This upright hangs from a crane head's pan arm and carries the roll joint, with the camera in front. Datum: the roll axis, which is horizontal and points forward.

- Pan arm: its flat underside is 281 mm up. It is joined through a 59 × 29.6 mm plug inside the post, whose face lies 1 mm below the arm. The plug has M5 side threads 15 mm from that face, 13 mm either side of centre.
- Roll pulley in front: 29.9 mm spigot, 4.5 mm long, and four M5 screws on a 42 mm circle, driven from behind.
- Three 4 mm leads with 10 mm plugs enter from the front near the top, through a push-in rubber grommet for a 20 mm hole, bore 14 mm. They run down inside and leave through the pulley.
- Load: 30 kg, with 100 N m tipping forward.
- Hands touch the lower end.
- 40 a year.

A hollow post gives the leads a protected path and takes the plug at its top. I use 70 × 40 × 5 mm rectangular tube in 6061-T6, whose 60 × 30 mm inside suits the plug. It is sawn to 326 mm, then bored and drilled.

The pulley seats on the front wall, in a 30 mm hole with four 5.5 mm holes round it. The screws go in from inside, so the rear wall has a 54 mm opening for the key. This is the weakest section: 100 N m there gives about 23 MPa, which is low. The post runs 45 mm below the roll axis, leaving 18 mm of tube under the opening.

A 20 mm port in the front wall, 237 mm up, passes the lead plugs and takes the grommet, which keeps the leads off its edge. Four 6.6 mm holes stand round it. The ends and the rear opening are broken by 0.3 mm.

The model, in CadQuery:

```python
"""Drop post. x runs up from the roll axis, z forward from the post's rear face."""

import cadquery as cq

TUBE_W, TUBE_H, TUBE_WALL = 70, 40, 5
PAN_Z = -109
PAN_GAP = 37
ROLL_Z = -467
POST_BELOW = 45
POST_PORT = 40
TOP_ARM_Z = PAN_Z - PAN_GAP
PLUG_SIDE = (13, 15)
PLUG_RECESS = 1  # of the plug's face in the post's end, so that the screws from the arm draw tube against tube
SHAFT_CIRCLE = 42
SPIGOT_D = 30
ACCESS_D = 54
CABLE_PORT_D = 20
CLEAR = {3: 3.4, 4: 4.5, 5: 5.5, 6: 6.6, 8: 9, 10: 11, 12: 13.5}
EXTRUDED_R = 0.5
EDGE_BREAK = 0.3  # on cut edges that a hand meets
SIDES = (-1, 1)


def head_tube(start, end):
    """The tube runs along x, with its wide walls at z = 0 and z = TUBE_H."""
    section = cq.Workplane("YZ", origin=(start, 0, TUBE_H / 2))
    bore = section.rect(TUBE_W - 2 * TUBE_WALL, TUBE_H - 2 * TUBE_WALL).extrude(end - start)
    return section.rect(TUBE_W, TUBE_H).extrude(end - start).edges("|X").fillet(EXTRUDED_R).cut(bore)


def pulley_seat(tube):
    """The pulley lies on the front wall, at z = TUBE_H; the key passes the rear one."""
    return (
        tube.faces(">Z").workplane(origin=(0, 0, TUBE_H))
        .hole(SPIGOT_D, TUBE_WALL)
        .polarArray(SHAFT_CIRCLE / 2, 45, 360, 4)
        .hole(CLEAR[5], TUBE_WALL)
        .faces("<Z").workplane(origin=(0, 0, 0))
        .hole(ACCESS_D, TUBE_WALL)
    )


POST_TOP = TOP_ARM_Z - TUBE_H - ROLL_Z

post = head_tube(-POST_BELOW, POST_TOP)
post = post.faces("<X or >X").edges().chamfer(EDGE_BREAK)
post = pulley_seat(post)
post = post.faces("<Z").edges("%CIRCLE").chamfer(EDGE_BREAK)
post = (
    post.faces(">Z").workplane(origin=(0, 0, TUBE_H))
    .pushPoints([(POST_TOP - PLUG_RECESS - PLUG_SIDE[1], side * PLUG_SIDE[0]) for side in SIDES])
    .hole(CLEAR[5], TUBE_H)
    .pushPoints([(POST_TOP - POST_PORT - 4, 0)])
    .hole(CABLE_PORT_D, TUBE_WALL)
    .pushPoints([(POST_TOP - POST_PORT + along * 12, side * 24) for along in (-1, 0.5) for side in SIDES])
    .hole(6.6, TUBE_WALL)
)

result = post
```
